- One of two opposed jaws on an air gripper, closing like pliers on round work of 65 to 85 mm and up to 3 kg. Both are alike, one turned over. 600 a year.
- Datum: pivot axis and the gripper's mid-plane, x forward.
- Pivot: a plain bush 10 × 12 × 7 on a pin shared by both jaws.
- Side plates: 16.2 apart; both jaws work between them.
- Drive: a cross pin moves along the gripper's axis from 37 to 22 behind the pivot, and must close the jaw by 14°. For each jaw it has a roller, 10 diameter, lying 3.9 to 7.9 from the mid-plane.
- Roller force: up to 1170 N.
- Rubber strip, 2 × 15, is bonded on the gripping face.
- Coolant and swarf.

Both jaws share one pin and one 16 mm gap, so each is laser-cut from 16 mm plate, left full at the grip and milled to half, 7.95, round the pivot. The two halves then lap with 0.1 between them. The tail is thinner still, 4 mm, as thick as the roller that runs in it is wide.

The slot turns the push into the swing. It runs from 37 behind the pivot, on the axis, to 22 behind it, 14° off. As the pin travels, the jaw has to turn by those 14°.

The roller presses hard on a narrow track: 1170 N over 3.4 mm on a 5 mm radius gives about 1600 MPa of contact pressure. Soft steel would dent, so the jaw is C45 with the slot's track hardened. The slot is 10.1 wide, a running fit on the roller.

The gripping face is a shallow V of 142°, so round work of different sizes rests on both flanks. It is 16 wide, to back the 15 mm rubber.

The model, in build123d:

```python
"""Jaw."""

import math
from functools import cache
from typing import NamedTuple
from build123d import *

STOCK = 3
TIGHT = 0.02
DRILL_POINT = math.tan(math.radians(20))


def level(x, y, z, way=1):
    return Plane((x, y, z), x_dir=(1, 0, 0), z_dir=(0, 0, way))


def polar(r, angle):
    return r * math.cos(math.radians(angle)), r * math.sin(math.radians(angle))


def oblong(u0, u1, v0, v1, r=0):
    return [(u0, v0, r), (u1, v0, r), (u1, v1, r), (u0, v1, r)]


def outline(corners):
    """A face from corners (u, v) or (u, v, radius)."""
    if sum(a[0] * b[1] - a[1] * b[0] for a, b in zip(corners, [*corners[1:], corners[0]])) < 0:
        corners = corners[::-1]
    spots, turns = [Vector(*c[:2]) for c in corners], []
    for k, c in enumerate(corners):
        p, r = spots[k], c[2] if len(c) > 2 else 0
        a, b = (spots[k - 1] - p).normalized(), (spots[(k + 1) % len(spots)] - p).normalized()
        half = math.radians(a.get_angle(b)) / 2
        turns.append((p + a * (r / math.tan(half)), p + (a + b).normalized() * (r / math.sin(half) - r), p + b * (r / math.tan(half))) if r else (p,))
    edges = []
    for turn, following in zip(turns, turns[1:] + turns[:1]):
        if len(turn) == 3:
            edges.append(Edge.make_three_point_arc(*turn))
        if (following[0] - turn[-1]).length > 1e-6:
            edges.append(Edge.make_line(turn[-1], following[0]))
    return Face(Wire(edges))


def slab(corners, plane, height):
    return Solid.extrude(plane * outline(corners), plane.z_dir * height)


def turned(profile, plane=Plane.XY):
    """A profile of (radius, height) or (radius, height, corner radius), revolved about the plane's normal."""
    return plane * Solid.revolve(Plane.XZ * outline(profile), 360, Axis.Z)


class Holes(NamedTuple):
    """Like holes at places on a plane whose normal points out of the metal."""
    kind: str  # drill, tap, ream or flat
    plane: Plane
    at: tuple
    d: float
    depth: float
    through: bool = False
    pitch: float = 0
    point: float = DRILL_POINT

    def places(self, lift=0):
        return [self.plane.location * Pos(u, v, lift) for u, v in self.at]

    def drilled(self):
        """The drill's diameter, and how deep its full diameter goes."""
        if self.kind == "tap":
            return round((self.d - self.pitch) * 10 + 0.01) / 10, self.depth + 2 * self.pitch * (not self.through)
        return (round(self.d - 0.2, 1), self.depth + (not self.through)) if self.kind == "ream" else (self.d, self.depth)

    def cutters(self):
        r, (core, deep) = self.d / 2, self.drilled()
        foot = [(0, -self.depth)] if self.through or self.kind == "flat" else [(core / 2, -self.depth), (core / 2, -deep), (0, -deep - core / 2 * self.point)]
        one = turned(list(dict.fromkeys([(0, STOCK), (r, STOCK), (r, -self.depth), *foot])))
        return [place * one for place in self.places()]

    def threads(self):
        return [{"male": False, "d": self.d, "pitch": self.pitch, "from": p.position, "to": q.position} for p, q in zip(self.places(), self.places(-self.depth))]


class Window(NamedTuple):
    """A milled opening or recess."""
    plane: Plane
    corners: list
    depth: float

    def cutters(self):
        return [slab(self.corners, self.plane.offset(-self.depth), self.depth + STOCK)]


def machine(features):
    """Takes the features out of the part that is being built."""
    for feature in features.values() if isinstance(features, dict) else features:
        add(feature.cutters(), mode=Mode.SUBTRACT, clean=False)


STROKE = 15
JAW_THICK = 16
JAW_PLAY = 0.1
PIVOT_D = 10
JAW_SWING = 14
PIN_BACK = 37
TAIL_THICK = 4
TRACK_WIDE = 10.1
JAW_BUSH = (PIVOT_D, 12, 7)
JAW_OUTLINE = [(-46, -9, 8), (-8, -23, 20), (22, -14, 14), (27, 9, 5), (42, 13, 2), (43, 30, 22), (88, 54.5, 20), (114, 50, 2), (115, 59, 4), (62, 66, 90), (-4, 63, 8), (-12, 30, 6), (-46, 11, 8)]
JAW_LAP = [(-60, -40), (40, -40), (34, 2, 6), (26, 30, 20), (-6, 33, 6), (-60, 33)]
JAW_TAIL = oblong(-60, -9, -40, 33, 5)
SLOT_ENDS = (-PIN_BACK, 0), polar(PIN_BACK - STROKE, 180 + JAW_SWING)


def slot_outline():
    a, b = (Vector(*p) for p in SLOT_ENDS)
    r, along = TRACK_WIDE / 2, (b - a).normalized()
    across = Vector(-along.Y, along.X) * r
    return [(p.X, p.Y, r) for p in (a - along * r - across, b + along * r - across, b + along * r + across, a - along * r + across)]


JAW_CUTS = {
    "lap": Window(level(0, 0, JAW_THICK / 2), JAW_LAP, JAW_THICK / 2 + JAW_PLAY / 2),
    "tail": Window(level(0, 0, 0), JAW_TAIL, JAW_THICK / 2 - TAIL_THICK),
    "slot": Window(level(0, 0, TAIL_THICK - JAW_THICK / 2), slot_outline(), TAIL_THICK),
    "pivot": Holes("ream", level(0, 0, 0), ((0, 0),), JAW_BUSH[1] - TIGHT, JAW_THICK / 2, True),
}


@cache
def make_jaw():
    with BuildPart() as part:
        add(slab(JAW_OUTLINE, level(0, 0, -JAW_THICK / 2), JAW_THICK))
        machine(JAW_CUTS)
    return part.part


result = make_jaw()
```
